- Spacer between the base plate and the deck of a parts feeder; four stand at the corners of a 168 × 106 mm rectangle.
- Distance between the plates' facing surfaces: 104 mm. The deck must stay level for a lift that runs through it.
- Each end is met by an M6 × 20 countersunk screw, through 10 mm of plate below and 8 mm above.
- Carries: a quarter of about 2.5 kg, and of a 50 N sideways push by a student's hand.
- Up to 20 mm across fits under the deck at each corner.
- Dry classroom; the posts are in view.
- 240 a year.

Strength hardly matters here. A quarter of the push, 12.5 N over half the height, bends a post with 0.65 N m, about 1 MPa. What counts is that four posts are equally long and stand square.

So each is a bright bar of aluminium 6061, 18 mm across, faced to 104 mm on the lathe. Turned ends are square to the axis, and 18 mm leaves a ring about 5 mm wide around each plate's screw hole to sit on. The bar's own surface stays as it is.

Both ends are tapped M6, 15 mm deep. The upper screw enters 12 mm and the lower 10, so neither reaches the bottom before it clamps. The ends are chamfered 0.5 mm. They are alike, so a post can't be fitted the wrong way up.

The part in CadQuery (millimetres):

```python
"""Magazine post."""

import cadquery as cq

LEAD_IN = 0.5
PITCH = {3: 0.5, 4: 0.7, 5: 0.8, 6: 1, 8: 1.25, 12: 1.75, 16: 1, 22: 1.5, 25: 1.5, 32: 1.5}
MODULE_T = 10
DECK_Z = 114
MAGAZINE_POST_D, MAGAZINE_POST_L = 18, DECK_Z - MODULE_T


def tapped(body, face, m, depth):
    """A blind thread, and the tap drill's hole beyond it."""
    return (
        body.faces(face)
        .workplane(origin=(0, 0, 0))
        .cboreHole(round(m - PITCH[m], 1), m, depth, depth + 2 * PITCH[m])
    )


d = MAGAZINE_POST_D
length = MAGAZINE_POST_L
m = 6

pillar = cq.Workplane("XY").circle(d / 2).extrude(length).faces("<Z or >Z").edges().chamfer(LEAD_IN)
pillar = tapped(pillar, "<Z", m, 2.5 * m)
pillar = tapped(pillar, ">Z", m, 2.5 * m)

result = pillar
```
